Small gear on a stepper motor that steers a fin of an underwater vehicle. Four per vehicle, 20 a year.
- Motor shaft: 6.35 across, 21 long, with a flat 2.7 from its centre. A pilot rim stands 1.6 out of the motor's face.
- The motor is screwed to a plate 7 thick, with a hole 38 across for the pilot rim. The gear passes through this hole on the motor's shaft.
- It meshes with a sector of a 216 tooth wheel, module 0.8, 20°, of aluminium. Centre distance 93.6.
- The sector is 10 thick and lies between 9 and 19 from the motor's face.
- Peak torque at the wheel is 17.7 N m, both ways, at up to 120 rpm of the motor. The wheel sweeps 60° at most.
- Dry air; no oil bath.
- The gear must come off the shaft for service.

The centre distance fixes the teeth: 2 × 93.6 / 0.8 − 216 = 18, a ratio of 12. That is just above the 17 at which a 20° tooth begins to be undercut.

In a full sweep of 60° this gear turns twice, so its teeth work up to twice as often as the sector's. It gets stainless steel, which wears more slowly than aluminium. The force is 17.7 / 0.0864 = 205 N. On a face 10 wide that bends a tooth with about 205 / (10 × 0.8 × 0.31) = 83 MPa.

The blank is turned and reamed to 6.37, then hobbed. A hub 12 across lies below the tooth roots, at 12.4, so the hob runs out freely. The hub points to the motor and ends 0.9 short of its pilot rim. An M4 set screw in the hub bears on the shaft's flat. It lies 5.8 from the motor's face, inside the plate's hole, so the motor comes off its plate first; the screw then loosens with a key. The tooth gaps are 0.06 wider than nominal, for backlash.

CAD program (FreeCAD, mm):

```python
"""Pinion. Heights count from its end away from the motor, 19 from the motor's face, and run towards the motor."""

import FreeCAD as App
import Part
from FreeCAD import Vector
from math import acos, cos, degrees, pi, radians, sin, tan

X, Z = Vector(1, 0, 0), Vector(0, 0, 1)
MODULE = 0.8
PINION_TEETH = 18
BACKLASH = 0.06
PINION_THICK, PINION_HUB_R, PINION_HIGH, PINION_SCREW_Z = 10, 6, 16.5, 13.2
NEMA_SHAFT = 6.35


def around(count, first=0):
    return [first + 360 * k / count for k in range(count)]


def polar(r, angle):
    return Vector(r * cos(radians(angle)), r * sin(radians(angle)), 0)


def turn(profile):
    """Revolves a profile of (place along the axis, radius)."""
    points = [Vector(r, 0, z) for z, r in profile]
    return Part.Face(Part.makePolygon(points + points[:1])).revolve(Vector(), Z, 360)


def tangent_arc(start, tangent, end):
    """An arc that leaves start along a unit tangent."""
    chord = end - start
    middle = tangent + chord / chord.Length
    return Part.Arc(start, start + middle * (chord.Length / middle.Length ** 2), end).toShape()


def tooth_gap(teeth):
    """The room between two involute teeth of 20 degrees, centred on +x."""
    pitch_r = MODULE * teeth / 2
    base, root, out = pitch_r * cos(radians(20)), pitch_r - 1.25 * MODULE, pitch_r + 1.3 * MODULE
    involute = lambda r: tan(acos(base / r)) - acos(base / r)
    half = lambda r: degrees((pi * MODULE / 2 + BACKLASH) / (2 * pitch_r) + involute(max(r, base)) - involute(pitch_r))
    foot = max(base, root + 0.3 * MODULE)
    bottom = Part.LineSegment(polar(root, -0.6 * half(foot)), polar(root, 0.6 * half(foot))).toShape()
    top = Part.LineSegment(polar(out, half(out)), polar(out, -half(out))).toShape()
    sides = []
    for s in (1, -1):
        flank = Part.Arc(*[polar(r, s * half(r)) for r in (foot, pitch_r, out)]).toShape()
        inwards = flank.tangentAt(flank.FirstParameter) * -1
        sides.append((tangent_arc(polar(foot, s * half(foot)), inwards, polar(root, s * 0.6 * half(foot))), flank))
    (left_foot, left_flank), (right_foot, right_flank) = sides
    return Part.Face(Part.Wire([bottom, left_foot, left_flank, top, right_flank, right_foot]))


PINION_R = MODULE * (PINION_TEETH / 2 + 1)
PINION = [
    (0, PINION_R),
    (PINION_THICK, PINION_R),
    (PINION_THICK, PINION_HUB_R),
    (PINION_HIGH - 0.5, PINION_HUB_R),
    (PINION_HIGH, PINION_HUB_R - 0.5),
    (PINION_HIGH, NEMA_SHAFT / 2 + 0.01),
    (0, NEMA_SHAFT / 2 + 0.01),
]
# M4 set screw, through one wall of the hub
PINION_HOLE = Part.makeCylinder(4 / 2, PINION_HUB_R + 1, Vector(-PINION_HUB_R - 1, 0, PINION_SCREW_Z), X)

# The seam of the blank lies in a tooth gap, so that every tooth tip is one face
blank = turn(PINION).rotated(Vector(), Z, 180 / PINION_TEETH)
gap = tooth_gap(PINION_TEETH).extrude(Z * PINION_THICK)
gaps = [gap.rotated(Vector(), Z, a) for a in around(PINION_TEETH, 180 / PINION_TEETH)]
pinion = blank.cut(gaps).cut(PINION_HOLE)

result = pinion
Part.show(result)
```
